A toy buggy carries a dummy spare on its tail, which has to look like a knobbly off-road tyre on a spoked rim. It never turns.

It mounts on a flat bracket face, 10.4 x 10 mm, whose centre is at x −109.2, z 100.6 from mid-wheelbase on the ground (x forward, z up, mm). The face looks backward and up, with its normal 50° above the horizontal. One 2.6 mm tapping screw comes through from the bracket's side and reaches 8.3 mm beyond the face.

The rear tyres end at x −142.5; don't go more than 5 mm past them. Sideways there is 112 mm between the rear wheels. If the car tips onto its tail, its full 6.4 N can land on the rim. We need 100,000 a year.

A solid tyre this size would sink as it cooled, and its weight would hang off one screw. I mould it in ABS as a shell open at the back, about 1.3 mm thick between the lugs, 62.4 mm across and 15 wide. On the tilted bracket it reaches x −142, level with the tyres.

The lugs stand up to 1.8 mm proud and follow the draw direction, so a plain two-part mould releases them. The openings between the six spokes are formed where the mould halves meet, without slides.

The tail load sets the middle. 6.4 N at 31 mm would rock a narrow hub, so a rib under each spoke runs down to the bracket face and widens the foot to 9.6 mm. A load that presses the rim toward the bracket tips the wheel over the foot's edge, at least 4.2 mm from the screw, which then holds about 6.4 × (31 − 4.2) / 4.2 = 41 N. Its pilot hole is 9 mm deep, which leaves 0.7 mm beyond the tip.

The part in CadQuery (millimetres):

```python
"""Spare wheel. Rises along z from its open back. The origin is the centre of the bracket face, and z is that face's normal."""

import cadquery as cq

WHEEL_PILOT = 2.05
SPARE_R = 31.2
SPARE_W = 15.2
SPARE_RIM = 12.8
SPARE_LUGS = 32
SPARE_SPOKES = 6


def turned(points):
    """An outline of corners (radius, height) or (radius, height, fillet), revolved about z."""
    profile = cq.Sketch().polygon([p[:2] for p in [*points, points[0]]])
    for x, z, radius in [p for p in points if len(p) > 2]:
        profile = profile.reset().vertices(cq.NearestToPointSelector((x, z, 0))).fillet(radius)
    return cq.Workplane("XZ").placeSketch(profile).revolve(360, (0, 0, 0), (0, 1, 0))


def around(part, count, start=0):
    """Copies of a part, evenly spaced about z."""
    return cq.Workplane("XY").polarArray(0, start, 360, count).eachpoint(lambda loc: part.val().moved(loc))


def pilot(d, depth):
    """A cored hole for a tapping screw, from its mouth inward, with a lead-in."""
    return turned([(0, -0.2), (d / 2 + 0.3, -0.2), (d / 2 + 0.3, 0), (d / 2 + 0.03, 0.3), (d / 2 - 0.03, depth), (0, depth)])


def tyre_form(grow):
    """The spare's carcass, or with grow the top of its lugs."""
    crest = SPARE_R - 1.8
    return turned([(12.4, 0), (crest + grow, 0), (crest - 0.3 + grow, SPARE_W - 1.6 + grow, 3 - grow / 2), (20, SPARE_W - 1.2 + grow / 2, 10), (12.4, SPARE_RIM - 1)])


def lug(inner, outer, half, foot):
    y0, y1 = half * inner / SPARE_R, half * outer / SPARE_R
    return (
        cq.Workplane("XY", origin=(0, 0, foot))
        .polyline([(inner, -y0), (outer, -y1), (outer, y1), (inner, y0)])
        .close()
        .extrude(SPARE_W + 3 - foot, taper=0.6)
    )


lugs = (
    around(lug(25.6, SPARE_R + 1, 3, 0), SPARE_LUGS // 2)
    .add(around(lug(20.6, 24.4, 2.4, SPARE_W - 3), SPARE_LUGS // 2))
    .add(around(lug(23, SPARE_R + 1, 1.7, 0), SPARE_LUGS // 2, start=360 / SPARE_LUGS))
)

spoke = (
    cq.Workplane("XY", origin=(0, 0, SPARE_RIM - 4.4))
    .polyline([(2, -1.2), (11.6, -2), (11.6, 2), (2, 1.2)])
    .close()
    .extrude(2.6, taper=6)
    .cut(cq.Workplane("XY", origin=(4.8, 0, SPARE_RIM - 2.3)).box(5.2, 1, 2.3, centered=(False, True, False)))
)
rib = (
    cq.Workplane("XZ")
    .polyline([(2, 0), (4.8, 0), (11.5, SPARE_RIM - 5.2), (11.5, SPARE_RIM - 4.2), (2, SPARE_RIM - 4.2)])
    .close()
    .extrude(1, both=True)
    .intersect(cq.Workplane("YX", origin=(6.5, 0, SPARE_RIM - 4)).rect(1.4, 13).extrude(SPARE_RIM - 3, taper=0.7))
)

cavity = turned([(0, -1), (SPARE_R - 3.1, -1), (SPARE_R - 3.4, SPARE_W - 2.9, 2), (20, SPARE_W - 2.6, 10), (12.6, SPARE_RIM - 2.4), (0, SPARE_RIM - 2.4)])
rim = turned([(10.8, SPARE_RIM - 5.4), (12, SPARE_RIM - 5.4), (12.9, SPARE_RIM - 1.9), (12.9, SPARE_RIM, 0.6), (11.2, SPARE_RIM, 0.6)])
hub = turned([(0, 0), (2.7, 0), (2.8, SPARE_RIM - 4.4), (4, SPARE_RIM - 4.4), (3.8, SPARE_RIM - 1.4), (2, SPARE_RIM - 0.9), (0, SPARE_RIM - 0.9)])

spare = (
    tyre_form(0)
    .union(tyre_form(1.8).intersect(lugs))
    .cut(cavity)
    .union(rim)
    .union(around(spoke.union(rib), SPARE_SPOKES))
    .union(hub)
    .cut(pilot(WHEEL_PILOT, 9))
    .cut(cq.Workplane("YX", origin=(0, 0, SPARE_RIM)).circle(1.9 / 2).extrude(2.6, taper=0.7))
)

result = spare
```
